On top of a vehicle's cabinet a small housing holds a lidar, tilted 26° forward, over a warning sounder that must be heard. Its floor and end walls exist; you design what closes the sides and top and carries the lidar. 200 a year.

Origin: the front wall's outer face, on the cabinet's top, in the middle.
- End walls: 2 mm steel, inner faces 2 and 93 mm back, 114 mm wide. They are 31 mm high in front and 77 mm at the rear, with upper corners cut 15 mm across and 12 mm down.
- Floor: 110 mm wide, with a window 56 mm wide in its middle, from 12 to 85 mm back, through which screws and cable are reached.
- Lidar: 0.4 kg, base 78 × 74 mm. M3 threads 18 mm left and right of the middle, 22 and 58 mm up the slope from the front wall's top edge. Its cable leaves 70 mm up.
- Sounder: 36 mm across, 14 mm high, centred 35 mm back.

Indoors, painted, with its seams in sight.

One strip of 2 mm DC01, laser-cut and bent four times, makes both sides, both bevels and the sloping top. It follows the end walls' outline, stands outside the floor and is welded to both. Its sides are 89.6 mm long and leave 1.4 mm between the end walls. The top's end is cut square to its slope, so its lower edge reaches 0.9 mm further back (2 mm × sin 26°). That leaves the strip 0.5 mm of play to go in; if it were 0.5 mm longer, it would touch both end walls. Pushed to the rear for welding, its sides leave gaps of 0.5 mm in front and 0.9 mm behind, which the weld fills.

The top slopes at the lidar's 26°, so the lidar screws straight onto it without a wedge. Between the bends to the bevels it is flat over 81 mm, enough for the 78 mm base. Four 3.4 mm holes take M3 screws from inside, and a 14 mm hole passes the cable.

Six slots of 5 mm width in each side let the sound out. They start 5.5 mm above the cabinet's top and grow longer toward the rear, as the side grows taller. A load of 0.4 kg asks nothing of 2 mm steel; the thickness suits clean bends and welding to walls of the same gauge.

CAD program (build123d, mm):

```python
"""Pedestal saddle, drawn in its place on the vehicle: the brief's origin lies at (0, -619, 740), y points to the rear and z up."""

import math
from functools import cache
from build123d import *

CAB_TOP = 740
COVER_T = 2
COVER_R = 2
PEDESTAL_X, PEDESTAL_YS, PEDESTAL_FRONT, PEDESTAL_BEVEL, PEDESTAL_DROP = 57, (-619, -524), 31, 15, 12
LIDAR_TILT, LIDAR_UP = 26, 46
LIDAR_HOLES = [(x, y) for x in (-18, 18) for y in (-24, 12)]
CLEAR = {3: 3.4, 4: 4.5, 5: 5.5, 6: 6.6, 8: 9, 10: 11}
CUT = Mode.SUBTRACT
LIDAR = Pos(0, PEDESTAL_YS[0], CAB_TOP + PEDESTAL_FRONT) * Rot(LIDAR_TILT, 0, 0) * Pos(0, LIDAR_UP, 0)


def mirrored(half):
    """An outline that is symmetric about x = 0, from its right half."""
    return half + [(-p[0], *p[1:]) for p in reversed(half)]


def slot(a, b, w, mode=CUT):
    with Locations(((a[0] + b[0]) / 2, (a[1] + b[1]) / 2)):
        SlotCenterToCenter(math.dist(a, b), w, rotation=math.degrees(math.atan2(b[1] - a[1], b[0] - a[0])), mode=mode)


def folded(facets, folds, hollow=False, t=COVER_T, r=COVER_R):
    """Sheet behind the facets that show (corners anticlockwise as seen), bent along folds (facet, facet, from, to); hollow if they are the bends' inside."""
    faces = [Face(Wire.make_polygon(f)) for f in facets]
    normals, bends = [f.normal_at() for f in faces], []
    sign, seen = (-1, r) if hollow else (1, r + t)
    for i, j, a, b in folds:
        a, b, n, m = Vector(a), Vector(b), normals[i] * sign, normals[j] * sign
        half, way = math.radians(n.get_angle(m)) / 2, (b - a).normalized()
        centre = a - (n + m).normalized() * (seen / math.cos(half))
        wall = Face(Wire.make_polygon([centre + n * k + (b - a) * s for k, s in ((r, 0), (r + t, 0), (r + t, 1), (r, 1))]))
        bends.append(Solid.revolve(wall, math.degrees(2 * half), Axis(centre, n.cross(m))))
        for k in (i, j):
            side, a2, b2 = normals[k].cross(way) * (seen * math.tan(half)), a - way * 2 * t, b + way * 2 * t
            faces[k] = max(faces[k].cut(Face(Wire.make_polygon([a2 - side, b2 - side, b2 + side, a2 + side]))).faces(), key=lambda f: f.area)
    plates = [Solid.extrude(f, n * -t) for f, n in zip(faces, normals)]
    add(plates[0].fuse(*plates[1:], *bends, tol=1e-4))


def short_of(a, b, at_a, at_b):
    """The line from a to b, less a length at each end."""
    way = (b - a).normalized()
    return a + way * at_a, b - way * at_b


def pedestal_section(y):
    """The right half of the lidar pedestal at y, as (x, z): foot, shoulder, and edge of the sloping top."""
    top = CAB_TOP + PEDESTAL_FRONT + (y - PEDESTAL_YS[0]) * math.tan(math.radians(LIDAR_TILT))
    return [(PEDESTAL_X, CAB_TOP), (PEDESTAL_X, top - PEDESTAL_DROP), (PEDESTAL_X - PEDESTAL_BEVEL, top)]


@cache
def make_pedestal_saddle():
    """The sloping top and the sides; their slots let the sounder be heard."""
    ends = [[Vector(x, y, z) for x, z in mirrored(pedestal_section(y))] for y in (PEDESTAL_YS[0] + COVER_T, PEDESTAL_YS[1] - COVER_T - 1.4)]  # the top's lower edge reaches 0.9 further back, which leaves 0.5 of play
    (front, back), lean = ends, math.tan(math.radians(12))
    with BuildPart() as part:
        folded([[front[k], back[k], back[k + 1], front[k + 1]] for k in range(5)], [(k - 1, k, *short_of(front[k], back[k], 1, 1)) for k in range(1, 5)])
        with BuildSketch(Plane.YZ):
            for k in range(6):
                y, rise = PEDESTAL_YS[0] + 25 + 11 * k, 10 + 5 * k
                slot((y, CAB_TOP + 8), (y - rise * lean, CAB_TOP + 8 + rise), 5, Mode.ADD)
        extrude(amount=PEDESTAL_X, both=True, mode=CUT)
        with BuildSketch(Plane(LIDAR)):
            with Locations(*LIDAR_HOLES):
                Circle(CLEAR[3] / 2)
            with Locations((0, 24)):
                Circle(7)
        extrude(amount=-COVER_T, mode=CUT)
    return part.part


result = make_pedestal_saddle()
```
